The foot of a floor-standing arm support has a cross beam of steel box tube, 60 mm wide, 40 mm high, with 2 mm walls. Both its ends are cut to a low nose and stand open. This part closes one end.

- Datum: the outer edge where the beam's upright end face meets its slope. The upright face runs 14 mm down from there. The slope rises 26 mm over 46 mm back along the beam.
- The beam's edge at the datum is rounded to 2 mm.
- It is joined for good to the beam's cut edges, before the whole foot is powder coated.
- No load from the support; knocks from shoes and wheelchairs, and mopping water.
- Two per support, so 120 a year.

Two flat lids would need a weld across the beam exactly where shoes hit it. One strip with a single bend covers both faces and puts smooth metal there. The bend has a 2 mm inner radius to lie on the beam's rounded edge.

Mild steel 1.9 mm thick matches the 2 mm tube wall, so both heat alike under the torch. The strip is 57 mm wide on a 60 mm beam. That leaves a 1.5 mm ledge along each side for the weld bead, and the strip stops 1 mm short of the beam's bottom and 2 mm short of its top for the same reason.

It is laser-cut and bent in one stroke. The weld closes the beam against mop water.

The part in CadQuery (millimetres):

```python
"""Beam nose."""

import math
import cadquery as cq

BEAM_W = 60
BEAM_H = 40
NOSE_L = 46
BEAM_NOSE_H = 14
NOSE_T = 1.9


def polar(r, angle):
    return r * math.cos(math.radians(angle)), r * math.sin(math.radians(angle))


NOSE_SLOPE = math.atan2(BEAM_H - BEAM_NOSE_H, NOSE_L)
NOSE_BEND = 2
NOSE_CORNER = cq.Vector(1, math.tan(math.pi / 4 - NOSE_SLOPE / 2)) * (NOSE_T / 2)
NOSE_END = NOSE_CORNER + cq.Vector(
    *polar((BEAM_H - BEAM_NOSE_H) / math.sin(NOSE_SLOPE) - 1.5, 180 - math.degrees(NOSE_SLOPE))
)


def make_beam_nose():
    """It closes the beam's sloping end; the origin is the corner that it bends round."""
    half = cq.Vector(*polar(NOSE_T / 2, 90 - math.degrees(NOSE_SLOPE)))
    inner_end = NOSE_END - half
    outer_end = NOSE_END + half
    outer_corner = NOSE_CORNER * 2
    return (
        cq.Workplane("YZ")
        .polyline([
            (0, 1 - BEAM_NOSE_H),
            (NOSE_T, 1 - BEAM_NOSE_H),
            (outer_corner.x, outer_corner.y),
            (outer_end.x, outer_end.y),
            (inner_end.x, inner_end.y),
            (0, 0),
        ])
        .close()
        .extrude((BEAM_W - 3) / 2, both=True)
        .edges("|X")
        .edges(cq.selectors.NearestToPointSelector((0, 0, 0)))
        .fillet(NOSE_BEND)
        .edges("|X")
        .edges(cq.selectors.NearestToPointSelector((0, outer_corner.x, outer_corner.y)))
        .fillet(NOSE_BEND + NOSE_T)
    )


result = make_beam_nose()
```
